Palm-side cover of a powered hand. Origin on the wrist axis at the collar's front face; x to the fingers, y to the little finger, z to the back of the hand.

The metal frame is up to 71.6 mm wide, its underside at z = -10 (-7.5 beyond x = 54). It offers M2.5 threads below at x 5, y 14, and in its sides at x 85 (thumb side) and x 81, z -3.5. Behind the frame lies the wrist's round neck, 34 mm in diameter, which ends at x = 2. A back cover meets this one at z = 11 and must keep rain out.

The thumb's mount comes through from x 16.5 to 51.5, with an 18 mm barrel on an axis at y -18, z -19.5; the thumb swings 68 degrees toward the thumb side. A rubber grip pad is glued on the palm. A rubber key, 41 x 13 mm, shows on the little finger's side at x 46, z 2.

Gripped objects press on the palm with about 80 N. Stay within 90 mm width. 200 a year.

With ribs, screw bosses, a lapped edge and openings on three sides, this would need a mould with several slides. At 200 a year I print it in PA12 powder and dye it.

The skin is 1.8 mm thick and 79 mm wide at most, which clears the frame and leaves room for side screws with nearly sunk heads. Three screws hold it, each on a boss that reaches to the frame.

The grip force lands on the pad. It lies in a 0.8 mm recess, and the wall behind it is backed to 2.2 mm. Ribs 1.6 mm thick stand behind that, 0.1 mm short of the frame, so a hard grip is passed to the metal before the skin bends far.

A notch on the thumb side frees the swinging thumb, with a lining wall round it. The mount's opening leaves 0.6 mm round its outline and 0.4 mm at each end. Above the barrel's axis it keeps the barrel's full width, so the cover can be put on over the mount from below.

At the seam I leave 0.2 mm and cut a rebate inside the edge, so the back cover's lip overlaps it and rain finds no straight way in. The key's opening has 0.2 mm play all round.

The part in build123d (millimetres):

```python
"""Palm cover."""

import cmath
import math
from bisect import bisect
from collections import namedtuple
from functools import cache
from itertools import accumulate
from build123d import *

X, Y, Z = Vector(1, 0, 0), Vector(0, 1, 0), Vector(0, 0, 1)
Bore = namedtuple("Bore", "at along d depth kind pitch past", defaults=("drill", None, None))  # kind: drill, ream, tap, or flat for a counterbore; past: how far the drill runs on
PITCH = {2: 0.4, 2.5: 0.45, 3: 0.5}
LEAD_IN = 0.3
JOURNAL_D = 34
PLATE_WEB = (-3, 2)
FINGERS = {"index": (100, -27), "middle": (100, -9), "ring": (99, 9), "little": (96, 27)}
KEEL_Z = -10
BELLY_Z = -7.5
BELLY_X = 54
SEAT_X = 70
SEAT_HALF = 35.8
KEY_X = 46
KEY_Z = 2
KEY_SIZE = (41, 13)
KEY_FLANGE = (1.2, 0.8)
SIDE_SCREWS = [(FINGERS[f][0] - 15, side, -3.5) for f, side in (("index", -1), ("little", 1))]
HEEL_SCREW = (5, 14)
HEEL_SEAT = -18.5
PALM_ROWS = ((0.5, -25, 25, -25, 25, 2, 0), (8, -27, 27, -25.8, 24.3, (2.2, 2.1), 0), (17, -33.6, 33.6, -29.5, 23.5, (2.9, 2.6), 1),
             (27, -38, 38, -31.5, 23.5, (3.1, 2.9), 2), (38, -39.5, 39.5, -29.5, 24, (3.2, 3), 2), (52, -39.5, 39.5, -25, 24.5, (3.3, 3.3), 2),
             (72, -39.5, 39.5, -17, 22.5, (3.7, 4.4), 2), (90, -39, 39, -13, 18.5, (4, 5), 2))
PALM_WALL = 1.8
SPLIT_Z = 11
SEAM = 0.2
SIDE_SEAT = 38
LAP = 2.2
LIP_T = 0.8
PALM_FRONT, BACK_FRONT = ((88, -45), (88, 5), (84, 25), (84, 45)), ((84.5, -45), (84.5, -3), (80.5, 19), (80.5, 45))
PALM_PAD_EDGE, PALM_PAD_Y, PAD_DEPTH = ((24, -36), (25.5, -26), (28, -20), (36, -14), (47, -10.5), (60, -9), (72, -10), (78, -13), (79, -20)), -1, 0.8
NOTCH, NOTCH_Z = ((15.5, -3, 4), (15.5, -50), (60, -50), (60, -24, 8), (52.5, -3, 4)), -11.6  # where the thumb swings
PAD_BACKING, PALM_RIB_T, PALM_RIB_Y, PALM_RIBS_X = 2.2, 1.6, 22.6, (50, 62, 72)  # the wall behind the pad, and ribs that end 0.1 short of the metal frame
SIDE_RECESS, SIDE_RECESS_DEPTH = ((74, 0.5, 3), (90, 0.5), (90, 8), (74, 8, 3)), 0.6  # beside the little finger's knuckle; it ends under the covers' lap
SWING_Y = -18
SWING_Z = -19.5
BARREL_R = 9
SPINE_Y = (-7, 4)
SPINE_Z = -17.5
MOUNT_X = (16.5, 51.5)


def polygon(*points):
    """A face through corners (u, v), or (u, v, radius) where the corner is rounded."""
    spots, runs = [complex(*p[:2]) for p in points], []
    for before, here, after, p in zip(spots[-1:] + spots, spots, spots[1:] + spots[:1], points):
        a, b, r = (before - here) / abs(before - here), (after - here) / abs(after - here), p[2] if len(p) > 2 else 0
        half = abs(cmath.phase(b / a)) / 2
        runs.append((here + a * r / math.tan(half), here + (a + b) / abs(a + b) * r * (1 / math.sin(half) - 1), here + b * r / math.tan(half)) if r else (here,))
    return joined(runs)


def belt(*wheels):
    """A face inside a taut line round circles (centre, radius), taken anticlockwise; a negative radius is hollow, 0 a corner."""
    normals = [(b - a) / abs(b - a) * cmath.rect(1, -math.acos((r - s) / abs(b - a))) for (a, r), (b, s) in zip(wheels, wheels[1:] + wheels[:1])]
    runs = []
    for (c, r), start, end in zip(wheels, normals[-1:] + normals, normals):
        sweep = math.copysign(math.copysign(1, r) * cmath.phase(end / start) % math.tau, r)
        runs.append((c + r * start, c + r * start * cmath.rect(1, sweep / 2), c + r * end) if r else (c,))
    return joined(runs)


def joined(runs):
    runs = [[Vector(p.real, p.imag) for p in run] for run in runs]
    edges = [Edge.make_three_point_arc(*run) for run in runs if len(run) == 3]
    edges += [Edge.make_line(a[-1], b[0]) for a, b in zip(runs, runs[1:] + runs[:1]) if (a[-1] - b[0]).length > 1e-6]
    return Face(Wire(edges))


def flowing(curve, *corners):
    """A face inside a smooth curve, closed through straight corners."""
    ends = [curve[-1], *corners, curve[0]]
    return Face(Wire([Edge.make_spline([Vector(p) for p in curve]), *(Edge.make_line(a, b) for a, b in zip(ends, ends[1:]))]))


def across(face, y0=-60, y1=60):
    """A side outline (x, z), drawn out across the arm."""
    return Solid.extrude(Plane.XZ.offset(-y0) * face, Y * (y1 - y0))


def upright(face, z0=-60, z1=60):
    """A plan outline (x, y), drawn out upward."""
    return Solid.extrude(Plane.XY.offset(z0) * face, Z * (z1 - z0))


def block(x, y, z):
    return Solid.make_box(x[1] - x[0], y[1] - y[0], z[1] - z[0], Plane((x[0], y[0], z[0])))


def rod(at, along, d, length):
    return Solid.make_cylinder(d / 2, length, Plane(at, z_dir=along))


def cone(at, along, d0, d1, length):
    return Solid.make_cone(d0 / 2, d1 / 2, length, Plane(at, z_dir=along))


def tap_drill(b):
    return round(b.d - (b.pitch or PITCH[b.d]), 2)


def drilled_depth(b):
    """A tapped or reamed hole is drilled on past its working depth."""
    return b.depth + (b.past or {"tap": 3 * (b.pitch or PITCH.get(b.d, 0)), "ream": 0.6}.get(b.kind, 0))


def drill(bores, lead_in=LEAD_IN):
    """Cuts the holes in the part that is being built; reamed and tapped ones get a lead-in."""
    for b in bores:
        cuts = [rod(b.at, b.along, b.d, b.depth)]
        if b.kind in ("tap", "ream"):
            cuts.append(rod(b.at, b.along, tap_drill(b) if b.kind == "tap" else b.d - 0.2, drilled_depth(b)))
            cuts += [cone(b.at, b.along, b.d + 2 * lead_in, b.d - 0.1, lead_in + 0.05)] if lead_in else []
        add(cuts, mode=Mode.SUBTRACT)


def section(x, y0, y1, z0, z1, n, mid, slope, side):
    """The outline across X at x: y0 to y1 wide at height mid, z0 to z1 high. n: 2 an ellipse, 3 full, 6 nearly square; (above, below) if they differ. Both halves lean in from mid by slope, the draft."""
    y, half, edges = (y0 + y1) / 2, (y1 - y0) / 2, []
    for high, power in zip((z1 - mid, z0 - mid), n if isinstance(n, tuple) else (n, n)):
        if abs(high) < 1e-6:
            edges.append(Edge.make_line((x, y1, mid), (x, y0, mid)))
            continue
        lean = min(slope * abs(high), 0.6 * half)
        turns = [k * math.pi / 400 for k in range(401)]
        rise = [abs(math.sin(t)) ** (2 / power) if 0 < k < 400 else 0 for k, t in enumerate(turns)]
        fine = [Vector(x, y + (half - lean * r) * math.copysign(abs(math.cos(t)) ** (2 / power), math.cos(t)), mid + high * r) for t, r in zip(turns, rise)]
        run = [0, *accumulate((b - a).length for a, b in zip(fine, fine[1:]))]
        spots = [(bisect(run, s := run[-1] * k / 12) - 1, s) for k in range(1, 12)]
        points = [fine[0], *(fine[i] + (fine[i + 1] - fine[i]) * ((s - run[i]) / (run[i + 1] - run[i])) for i, s in spots), fine[-1]]
        ways = [Vector(0, -lean, way * high).normalized() * (run[-1] / 12) for way in (1, -1)]
        edges.append(Edge.make_spline(points, ways, parameters=list(range(13)), scale=False))
    return Wire([edges[side < 0], Edge.make_line((x, y0, mid), (x, y1, mid))] if side else edges)


def rounded(s, depth, how):
    """Rows that close the end s over depth: a "dome", a barrel about "y" or "z" (which narrows at its tip, for draft), or "flat" with an edge of that radius."""
    x, y0, y1, z0, z1, n, mid = s
    y, out = (y0 + y1) / 2, []
    for f in (0.12, 0.2, 0.3, 0.4, 0.5, 0.6, 0.7, 0.8, 0.87, 0.93, 0.97, 0.99, 1):
        fy, fz = {"dome": (f, f), "y": (1, f), "z": (f, 1 - (1 - f) ** 4 * 1.3), "flat": (1, 1)}[how]
        edge = abs(depth) * (1 - f) * (how == "flat")
        out.append((x + depth * (1 - math.sqrt(1 - f * f)), y + (y0 - y) * fy + edge, y + (y1 - y) * fy - edge, mid + (z0 - mid) * fz + edge, mid + (z1 - mid) * fz - edge, n, mid))
    return out


def even(rows):
    """Rows at even steps, on curves that pass through the given ones and never overshoot them: a loft through uneven sections bulges."""
    flat = [(*r[:5], *(r[5] if isinstance(r[5], tuple) else (r[5], r[5])), r[6]) for r in rows]
    steps = [math.hypot(b[0] - a[0], max(abs(v - u) for u, v in zip(a[1:5], b[1:5]))) for a, b in zip(flat, flat[1:])]
    rates = [[(v - u) / h for u, v in zip(a, b)] for a, b, h in zip(flat, flat[1:], steps)]
    slopes = [rates[0], *([2 * p * q / (p + q) if p * q > 0 else 0 for p, q in zip(a, b)] for a, b in zip(rates, rates[1:])), rates[-1]]
    out, count = [], min(max(round(sum(steps) / 15), 20), 40)
    for i in range(count):
        s, k = i * sum(steps) / (count - 1), 0
        while k < len(steps) - 1 and s > steps[k]:
            s, k = s - steps[k], k + 1
        t, h = s / steps[k], steps[k]
        r = [(1 + 2 * t) * (1 - t) ** 2 * a + t * (1 - t) ** 2 * h * p + t * t * (3 - 2 * t) * b + t * t * (t - 1) * h * q for a, b, p, q in zip(flat[k], flat[k + 1], slopes[k], slopes[k + 1])]
        out.append((*r[:5], (r[5], r[6]), r[7]))
    return out


def laid(rows, wall, start, end, past):
    rows = [(*r[:5], r[5] if len(r) > 5 else 2.5, r[6] if len(r) > 6 else (r[3] + r[4]) / 2) for r in rows]
    if wall:
        slope = lambda k, i: (rows[min(k + 1, len(rows) - 1)][i] - rows[max(k - 1, 0)][i]) / (rows[min(k + 1, len(rows) - 1)][0] - rows[max(k - 1, 0)][0])
        rows = [(r[0], *(r[i] + wall * math.hypot(1, slope(k, i)) * (1 if i % 2 else -1) for i in range(1, 5)), *r[5:]) for k, r in enumerate(rows)]
    for way, how in ((1, start), (-1, end)):
        first, rest = (rows[0], rows[1:]) if way > 0 else (rows[-1], rows[-2::-1])
        first = (first[0] + way * (wall if how else -past * bool(wall)), *first[1:])
        rows = ((rounded(first, way * max(how[0] - wall, 1), how[1]) if how else [first]) + rest)[::way]
    return even(rows)


def body(rows, wall=0.0, start=None, end=None, side=0, past=1.0, draft=1.5, at=Plane.XY):
    """A smooth solid along X through rows (x, y0, y1, z0, z1, n, mid); n and mid may be left off; mid = z0 (a flat bottom) is for solid bodies with square or dome ends only.
    start, end: (depth, "dome", "y", "z" or "flat") closes that end inside the first or last x, round or with an edge radius, and the next row lies further in than depth; None cuts it square and leaves it open.
    With wall: the room inside, which runs past an open end. side: 1 or -1 gives only what lies above or below mid; a room then reaches 1 past it, so that a half shell is the one less the other. at: where X, Y and Z lie."""
    rows = [(*r[:6], r[6] - side * bool(wall)) for r in laid(rows, wall, start, end, past)]
    near = [(rows[max(k - 1, 0)], rows[min(k + 1, len(rows) - 1)]) for k in range(len(rows))]
    steep = [min(math.hypot(1, max(abs(b[1] - a[1]), abs(b[2] - a[2])) / (b[0] - a[0])), 4) for a, b in near]
    return Solid.make_loft([at * section(*r, math.tan(math.radians(draft)) * s, side) for r, s in zip(rows, steep)])


@cache
def skin(rows, wall=0.0, start=None, end=None):
    """The body through the rows; a negative wall lies outside it."""
    return body(rows, wall, start, end, past=1 + abs(wall) / 2 + (wall > -0.2), draft=0)


def mount_outline(grow=0):
    axis = complex(SWING_Y, SWING_Z)
    return belt((axis, BARREL_R + grow), (complex(SPINE_Y[1] + grow, SPINE_Z - grow), 0), (complex(SPINE_Y[1] + grow, KEEL_Z + grow), 0), (complex(SWING_Y + 3, KEEL_Z + grow), 0))


def key_outline(grow):
    with BuildSketch() as sketch:
        with Locations((KEY_X, KEY_Z)):
            SlotOverall(KEY_SIZE[0] + 2 * grow, KEY_SIZE[1] + 2 * grow)
    return sketch.face()


def behind(front, back=0):
    return polygon((-5, -45), *((x - back, y) for x, y in front), (-5, 45))


def palm_pad_room(grow=0):
    edge = [(x + grow * (x - 52) / 27, z + grow * (z > -21)) for x, z in PALM_PAD_EDGE]
    return across(flowing(edge, (edge[-1][0], edge[0][1])), PALM_PAD_Y - grow, 60)


def seam_plan(wall):
    """The covers' outline at their seam, so far inside the skin."""
    return Pos(0, 0, -SPLIT_Z) * (skin(PALM_ROWS, wall) & Pos(0, 0, SPLIT_Z) * polygon((PALM_ROWS[0][0], -50), (100, -50), (100, 50), (PALM_ROWS[0][0], 50))).face()


@cache
def make_palm_cover():
    with BuildPart() as cover:
        add(skin(PALM_ROWS))
        with BuildPart(mode=Mode.SUBTRACT):  # the room inside, less bosses, ribs, the pad's backing, the front lip and the lining of the thumb's notch
            add(skin(PALM_ROWS, PALM_WALL))
            add(block((0, 100), (-50, 50), (-40, BELLY_Z - 0.3)) - upright(behind(PALM_FRONT, 1.5)), mode=Mode.SUBTRACT)
            add(upright(Face(polygon(*NOTCH).outer_wire().offset_2d(1.4)), -60, KEEL_Z - 0.2), mode=Mode.SUBTRACT)
            add(palm_pad_room(2.5) - skin(PALM_ROWS, PAD_DEPTH + PAD_BACKING) - block((SEAT_X - 5, 100), (0, SEAT_HALF + 0.3), (BELLY_Z - 0.3, 0)), mode=Mode.SUBTRACT)
            add([block((x - PALM_RIB_T / 2, x + PALM_RIB_T / 2), (-50, 50), (-40, (KEEL_Z if x < BELLY_X else BELLY_Z) - 0.1)) for x in PALM_RIBS_X], mode=Mode.SUBTRACT)
            add(block((PALM_PAD_EDGE[0][0], PALM_RIBS_X[0]), (PALM_RIB_Y - PALM_RIB_T / 2, PALM_RIB_Y + PALM_RIB_T / 2), (-40, KEEL_Z - 0.1)), mode=Mode.SUBTRACT)
            add(rod((*HEEL_SCREW, KEEL_Z), -Z, 7.5, 30) - rod((0, 0, 0), X, JOURNAL_D + 1, PLATE_WEB[1] + 0.3), mode=Mode.SUBTRACT)
            add([rod((x, side * SEAT_HALF, z), Y * side, 7, 5) for x, side, z in SIDE_SCREWS], mode=Mode.SUBTRACT)
        add(upright(behind(PALM_FRONT), -60, SPLIT_Z - SEAM / 2), mode=Mode.INTERSECT)
        rebate = upright(seam_plan(PALM_WALL - LIP_T - SEAM) & behind(BACK_FRONT, -SEAM), SPLIT_Z - LAP - SEAM, SPLIT_Z)
        add(rebate - across(key_outline(KEY_FLANGE[0]), 20, 60), mode=Mode.SUBTRACT)
        add(upright(polygon(*NOTCH), -60, NOTCH_Z), mode=Mode.SUBTRACT)
        with BuildSketch(Plane.YZ.offset(MOUNT_X[0] - 0.4)):  # the thumb mount passes here
            add(mount_outline(0.6))
            add(polygon((SWING_Y - BARREL_R - 0.6, SWING_Z), (0, SWING_Z), (0, 0), (SWING_Y - BARREL_R - 0.6, 0)))
        extrude(amount=MOUNT_X[1] - MOUNT_X[0] + 0.8, mode=Mode.SUBTRACT)
        add(palm_pad_room(0.5) - skin(PALM_ROWS, PAD_DEPTH), mode=Mode.SUBTRACT)
        add(across(key_outline(0.2), 20, 60), mode=Mode.SUBTRACT)
        add(across(polygon(*SIDE_RECESS), 20, 60) - skin(PALM_ROWS, SIDE_RECESS_DEPTH), mode=Mode.SUBTRACT)
        drill([Bore((*HEEL_SCREW, HEEL_SEAT), -Z, 5.2, 10), Bore((*HEEL_SCREW, KEEL_Z), -Z, 2.9, 10)])
        for x, side, z in SIDE_SCREWS:
            drill([Bore((x, side * SIDE_SEAT, z), Y * side, 5.2, 5), Bore((x, side * SEAT_HALF, z), Y * side, 2.9, 5)])
    return cover.part


result = make_palm_cover()
```
